This part closes the bottom of a liquid sample cell for a spectrophotometer and, with the lower ends of the windows, is the foot the cell stands on. Measured from its underside, a 2 mm round light beam crosses the liquid at 8.5, 15 or 20 mm, and the liquid chamber starts to widen at 39.5 mm; 1 mL must stay below that. Two quartz glass bars stand on top, flush with the cell's 12.5 mm outside width, leaving a channel 3 mm wide and 10 mm long between them. Two quartz glass windows close the front and back, 10.00 mm apart. All joints must hold liquid and survive acetone, bleach and 121 C. The workshop can polish only open, flat faces, and needs 5,000 a year.

The joints see acetone and 121 C, so I use the neighbours' own quartz glass and fuse it to them: equal expansion and no glue.

The block fills the space given, 12.5 x 10 mm. Its thickness sets the channel floor. One millilitre stands 1,000 / (3 x 10) = 33.3 mm high, so anything over 6.2 mm would push it past the widening. At 3.5 mm the liquid tops out at 36.8 mm, and the floor lies 4 mm below the lowest beam's edge.

A plain block can be diced from plate, and its top lapped and polished while nothing stands on it. That one face serves as channel floor and as seat for both bars. The window seats are finished after the bars are fused on, so that block and bars share one plane. The underside is ground, with 0.2 mm bevels on its two outer edges; the edges against the windows stay sharp to keep the seams full.

The part in OpenSCAD (millimetres):

```openscad
// Base. Block with the channel's polished floor above and the ground standing face below.

$fn = 96;

SIZE = 12.5;
PATH = 10;  // light path: the depth of the frame that the side walls and the base are fused into
BASE_T = 3.5;  // a block of its own, under both walls and between the windows
EDGE_BEVEL = 0.2;  // on the underside's two outer edges

module base() {
    rotate([90, 0, 0])
        linear_extrude(height = PATH, center = true)
            polygon([
                [-SIZE / 2 + EDGE_BEVEL, 0],
                [SIZE / 2 - EDGE_BEVEL, 0],
                [SIZE / 2, EDGE_BEVEL],
                [SIZE / 2, BASE_T],
                [-SIZE / 2, BASE_T],
                [-SIZE / 2, EDGE_BEVEL]
            ]);
}

base();
```
